Two stub antennas stand upright on the level tubes of a cargo drone's frame. Each needs a seat on its tube.

- Tube: 50 mm outside, along x; its axis is the datum. The part is slid on from the tube's end.
- Antenna: 30 g, 27 mm across, with a flat underside. An 18 mm spigot reaches 7 mm below that underside.
- A 3 mm lead leaves the spigot sideways, along y, and must not be pinched.
- Neighbours on the tube begin 67 mm to one side of the antenna's axis and 52 mm to the other.
- Outdoors, with vibration.
- 100 a year.

The load is only a 30 g antenna, so shape decides here: a ring, a round seat and a side outlet in one piece. Powder-printed PA12 gives all three without a tool, which suits 100 a year.

The ring is 30 mm long and 58 mm outside. Its 50.4 mm bore leaves 0.2 mm all round for adhesive and lets it slide along the tube. A 29 mm pillar rises to 40 mm above the axis and carries the antenna's whole 27 mm underside.

The pocket is 18.3 mm wide and 7 mm deep, so the spigot drops in and is glued. Nearly 8 mm of nylon remains between pocket and tube. A 4 mm slot, as deep as the pocket, runs out to one side. The lead can be laid in from above, with its connector already fitted.

The model, in FreeCAD:

```python
"""Antenna saddle. A ring bonded on a level tube of the frame, with a pocket for the antenna's base and a slot for its lead."""

import FreeCAD as App
import Part
from FreeCAD import Vector

GLUE_GAP = 0.2
TUBE_D = 50
SLEEVE_D = 58
SADDLE_L = 30
SADDLE_TOP = 40
COAX_SLOT = 4

X = Vector(1, 0, 0)

sleeve = Part.makeCylinder(SLEEVE_D / 2, SADDLE_L, X * (SADDLE_L / 2), -X)
post = Part.makeCylinder(SADDLE_L / 2 - 0.5, SADDLE_TOP)
saddle = sleeve.fuse(post).removeSplitter()

bore = Part.makeCylinder(TUBE_D / 2 + GLUE_GAP, 2 * SADDLE_L, X * SADDLE_L, -X)
saddle = saddle.cut(bore)

pocket = Part.makeCylinder(18.3 / 2, 7, Vector(0, 0, SADDLE_TOP - 7))
saddle = saddle.cut(pocket)

slot = Part.makeBox(COAX_SLOT, SADDLE_L, 7, Vector(-COAX_SLOT / 2, 0, SADDLE_TOP - 7))
saddle = saddle.cut(slot)

result = saddle.removeSplitter()
Part.show(result)
```
